- Tops a leg of a drone's welded landing gear, where the tank rests and the frame is attached.
- Datum: the leg's sawn end at z = 0, on its axis.
- Leg: aluminium tube, 16 mm outside and 13 mm inside, closed elsewhere.
- Tank: the rim's underside lies at z = 16 mm, with an 18 mm hole round the axis, whose edges are rounded to 3.5 mm. The tank is polyethylene.
- Frame post: comes down through that hole. Its 14 mm shoulder rests at z = 16; its tip is 9.8 mm thick and 13 mm long, with an M4 cross thread at z = 7.5.
- Load: up to 175 N downward in a 3 g landing.
- The four posts belong to one flat frame, but welding pulls the legs out of place.
- Need: 1,600 a year. Outdoors, wet.

Everything here is round about the leg's axis, so the head is turned from 6061 bar, which welds to the leg.

A 12.8 mm spigot, 10 mm long, centres it in the tube. The 18 mm boss leaves a ledge round the leg's end for the weld. At the top a 30 mm flange, 3 mm thick, gives the tank a 2.5 mm wide ring to sit on, from the end of its hole's rounded edge at 25 mm diameter. That is 216 mm², so even the full 175 N presses it with only 0.8 N/mm², which polyethylene bears easily.

A 5 mm hole runs right through, so that air can leave the closed leg during welding.

The post's seat waits until after welding. One jig then drills all four heads, which removes the distortion from the pattern. The seat is 10 mm wide and 14 mm deep, so the post lands on its shoulder and not on its tip. A countersunk 4.5 mm hole in one side takes the M4 screw, with its head sunk out of the tank's way.

The part in FreeCAD (millimetres):

```python
"""Leg head. Welded into a leg's top; one jig then drills the four seats and their screw holes. The tank's rim rests on its flange."""

import FreeCAD as App
import Part
from FreeCAD import Vector

CLEAR = {3: 3.4, 4: 4.5}
GEAR_D = 16
LOOP_WALL = 1.5
HEAD_D, HEAD_FLANGE, HEAD_BOSS_D, HEAD_HIGH, HEAD_SPIGOT, HEAD_BORE = 30, 3, 18, 16, 10, (10, 14)
LEG_SCREW_DROP = 8.5
SUNK_HEAD = 9
HEAD_PLUG = GEAR_D / 2 - LOOP_WALL - 0.1
HEAD_OUTSIDE = [(HEAD_PLUG - 0.5, -HEAD_SPIGOT), (HEAD_PLUG, 0.5 - HEAD_SPIGOT), (HEAD_PLUG, 0), (HEAD_BOSS_D / 2, 0), (HEAD_BOSS_D / 2, HEAD_HIGH - HEAD_FLANGE),
                (HEAD_D / 2, HEAD_HIGH - HEAD_FLANGE)]

profile = [(0, -HEAD_SPIGOT), *HEAD_OUTSIDE, (HEAD_D / 2, HEAD_HIGH), (0, HEAD_HIGH), (0, -HEAD_SPIGOT)]
face = Part.Face(Part.makePolygon([Vector(x, 0, z) for x, z in profile]))
head = face.revolve(Vector(0, 0, 0), Vector(0, 0, 1), 360)

head = head.cut(Part.makeCylinder(2.5, HEAD_SPIGOT + HEAD_HIGH, Vector(0, 0, -HEAD_SPIGOT)))

bore_r = HEAD_BORE[0] / 2
bore_z = HEAD_HIGH - HEAD_BORE[1]
head = head.cut(Part.makeCylinder(bore_r, HEAD_BORE[1], Vector(0, 0, bore_z)))
head = head.cut(Part.makeCone(bore_r, bore_r + 0.5, 0.5, Vector(0, 0, HEAD_HIGH - 0.5)))
head = head.cut(Part.makeCone(0, bore_r, 3, Vector(0, 0, bore_z - 3)))  # the drill's point

screw_z = HEAD_HIGH - LEG_SCREW_DROP
sunk_high = SUNK_HEAD / 2 - 1
head = head.cut(Part.makeCylinder(CLEAR[4] / 2, HEAD_BOSS_D / 2, Vector(0, 0, screw_z), Vector(1, 0, 0)))
head = head.cut(Part.makeCone(1, SUNK_HEAD / 2, sunk_high, Vector(HEAD_BOSS_D / 2 - sunk_high, 0, screw_z), Vector(1, 0, 0)))

result = head
Part.show(result)
```
